This is the fixed body of a bench-top test turntable. It stands on a base flange and holds the azimuth drive. Heights are from its foot face.
- Base flange: recess Ø232, 3.5 deep; eight M6 screws from below on Ø242. Bench screw heads outside leave Ø260 free.
- Drive: hangs from a disc Ø227.75 × 13 that is lowered in from above, underside at 121, with eight M5 screws on Ø215. Leads drop through it out to radius 98.
- Above it a Ø222 disc turns. A sheet ring closes the top at 175 with ten M3 screws on Ø236.
- Back: a 106 × 96 socket panel centred at 66, on a face 115 from the axis, with M3 screws at ±48.5 by −42, 0, 42. Its sockets fill 79 × 79.
- Above that: an 86 × 36 hatch cover centred at 149.5, 119 from the axis, M3 screws at ±39, opening at least 60 × 25.
- Tilt up to 258 N m. Indoors, handled. 40 a year, lathe limit 260 mm.

The outside is Ø254, inside both the screw heads and the lathe's limit, so I turn it from thick 6061 tube and then mill the back. The 14 mm wall leaves the M6 threads 5 mm of metal on the inside and 3 on the outside. Tilt of 258 N m loads the worst of them with 4 × 258 / (8 × 0.242) = 533 N, which is little.

A rib, 13 high and bored 202, carries the drive's disc and lets the leads pass. The disc is centred by a land of Ø228 only 4 mm high; above it the bore opens to 229. With 0.25 of play and so short a land, the disc drops in without wedging.

At the back, two flats take the panel and the hatch cover, with openings of 88 × 82 and 68 × 29. The panel's screws sit near the flat's sides, where the round wall is about 13 mm deep behind it. A 3 mm spigot centres the foot. The outer rims at top and foot are broken 0.3. So are the milled edges of the two flats and of their openings, inside and out, as sharp ones would cut hands and leads. That leaves the flats 107.2 and 88.1 wide, enough for the covers of 106 and 86.

The model, in CadQuery:

```python
"""Drum."""

import math
import cadquery as cq

DRUM_PLAY = 0.25
LEAD = 0.5  # lead-in chamfer
BREAK = 0.3  # broken edge
THREAD_PITCH = {2.5: 0.45, 3: 0.5, 4: 0.7, 5: 0.8, 6: 1}  # ISO 261 coarse
RECESS_D = 232
SPIGOT = 3
DRUM_D = 254
DRUM_H = 175
TOP_RING_PCD = 236
DRUM_BORE, DRUM_MOUTH, RIB_BORE, RIB_Z, RIB_H, DRUM_PCD = 226, 229, 202, 108, 13, 242
DRUM_LAND, DRUM_LAND_H = 228, 4  # centres the drive's disc, too short for it to wedge in
PANEL_Y = 115
PANEL_Z = 66
PANEL_H = 96
WINDOW_W, WINDOW_H, WINDOW_R = 88, 82, 6
PANEL_SCREWS = [(x, y) for x in (-48.5, 48.5) for y in (-42, 0, 42)]
HATCH_Y, HATCH_Z, HATCH_W, HATCH_H, HATCH_R = 119, 149.5, 68, 29, 4  # above the panel, for the azimuth limit board and readhead
SEAT_PCD = 215
CARRIER_H = 36
CARRIER_SCREW = 39
CARRIER_PLAY = 0.5


def polar(r, angle):
    return r * math.cos(math.radians(angle)), r * math.sin(math.radians(angle))


def circle(pcd, count, start=0):
    return [polar(pcd / 2, start + 360 * k / count) for k in range(count)]


def core_depth(size, depth):
    """The tapping drill goes three pitches past a blind thread."""
    return depth + 3 * THREAD_PITCH[size]


def drill(part, plane, points, diameter, depth):
    """Cuts like holes into the part. The plane lies on their mouths, with z pointing out of them."""
    return part.copyWorkplane(cq.Workplane(plane)).pushPoints(points).hole(diameter, depth)


def tap(part, plane, points, size, depth):
    part = drill(part, plane, points, size, depth)
    return drill(part, plane, points, size - THREAD_PITCH[size], core_depth(size, depth))


def bevelled(section):
    """The outline (radius, z) of a section whose corners are (diameter, z) or (diameter, z, chamfer)."""
    corners, outline = [cq.Vector(c[0] / 2, c[1]) for c in section], []
    for k, (c, here) in enumerate(zip(section, corners)):
        sides = (corners[k - 1], corners[(k + 1) % len(corners)])
        outline += [here + (side - here).normalized() * c[2] for side in sides] if len(c) > 2 else [here]
    return [(p.x, p.y) for p in outline]


def turned(section):
    return cq.Workplane("XZ").polyline(bevelled(section)).close().revolve(360, (0, 0, 0), (0, 1, 0))


DRUM_CIRCLE = circle(DRUM_PCD, 8, 22.5)
LAND_Z = RIB_Z + RIB_H + DRUM_LAND_H
DRUM_SECTION = [(DRUM_BORE, -SPIGOT, LEAD), (RECESS_D - DRUM_PLAY, -SPIGOT, LEAD), (RECESS_D - DRUM_PLAY, 0), (DRUM_D, 0, BREAK), (DRUM_D, DRUM_H, BREAK), (DRUM_MOUTH, DRUM_H, LEAD),
                (DRUM_MOUTH, LAND_Z + 2), (DRUM_LAND, LAND_Z), (DRUM_LAND, RIB_Z + RIB_H), (RIB_BORE, RIB_Z + RIB_H, LEAD), (RIB_BORE, RIB_Z, 1), (DRUM_BORE, RIB_Z)]
FOOT_FACE = cq.Plane((0, 0, 0), (1, 0, 0), (0, 0, -1))
TOP_FACE = cq.Plane((0, 0, DRUM_H), (1, 0, 0), (0, 0, 1))
RIB_FACE = cq.Plane((0, 0, RIB_Z + RIB_H), (1, 0, 0), (0, 0, 1))
PANEL_FACE = cq.Plane((0, PANEL_Y, PANEL_Z), (-1, 0, 0), (0, 1, 0))
HATCH_FACE = cq.Plane((0, HATCH_Y, HATCH_Z), (-1, 0, 0), (0, 1, 0))
HATCH_FLAT, CARRIER_SCREWS = CARRIER_H + 2 * CARRIER_PLAY, [(-CARRIER_SCREW, 0), (CARRIER_SCREW, 0)]
TOP_RING_CIRCLE, SEAT_CIRCLE = circle(TOP_RING_PCD, 10), circle(SEAT_PCD, 8, 22.5)
OPENINGS = [(PANEL_Z, WINDOW_W, WINDOW_H), (HATCH_Z, HATCH_W, HATCH_H)]


def back_flat(y, z, height):
    """What is milled off the drum's back for a flat, flared so that the flat's outer edges are broken."""
    r, low, high, out = DRUM_D / 2, z - height / 2, z + height / 2, 10
    x, slope = math.sqrt(r ** 2 - y ** 2) - BREAK, math.tan(math.acos(y / r) / 2)
    outline = [(-x, y), (x, y), (x + out, y - out * slope), (x + out, r + 2), (-x - out, r + 2), (-x - out, y - out * slope)]
    disc = turned([(0, low), (DRUM_D - 2 * BREAK, low), (DRUM_D + 2, low - BREAK - 1), (DRUM_D + 2, high + BREAK + 1), (DRUM_D - 2 * BREAK, high), (0, high)])
    return disc.intersect(cq.Workplane("XY").polyline(outline).close().extrude(DRUM_H))


def opening(y, z, width, height, radius):
    """What is cut through the wall, from a flat inwards."""
    return (
        cq.Workplane("XZ", origin=(0, y, z))
        .rect(width, height)
        .extrude(y - RIB_BORE / 2)
        .edges("|Y")
        .fillet(radius)
    )


def at_mouth(edge):
    p = edge.positionAt(0.5)
    return p.y > RIB_BORE / 2 and any(abs(p.x) < w / 2 + 0.1 and abs(p.z - z) < h / 2 + 0.1 for z, w, h in OPENINGS)


def make_drum():
    drum = (
        turned(DRUM_SECTION)
        .cut(back_flat(PANEL_Y, PANEL_Z, PANEL_H + 1))  # flat for the connector panel
        .cut(opening(PANEL_Y, PANEL_Z, WINDOW_W, WINDOW_H, WINDOW_R))
        .cut(back_flat(HATCH_Y, HATCH_Z, HATCH_FLAT))  # flat and opening for the hatch cover
        .cut(opening(HATCH_Y, HATCH_Z, HATCH_W, HATCH_H, HATCH_R))
    )
    drum = drum.edges("not |Y").filter(at_mouth).chamfer(BREAK)  # both openings, inside and out
    drum = tap(drum, FOOT_FACE, DRUM_CIRCLE, 6, 13.5)
    drum = tap(drum, TOP_FACE, TOP_RING_CIRCLE, 3, 7)
    drum = drill(drum, RIB_FACE, SEAT_CIRCLE, 5, RIB_H)  # tapped through
    drum = tap(drum, PANEL_FACE, PANEL_SCREWS, 3, 7)
    return tap(drum, HATCH_FACE, CARRIER_SCREWS, 3, 6)


result = make_drum()
```
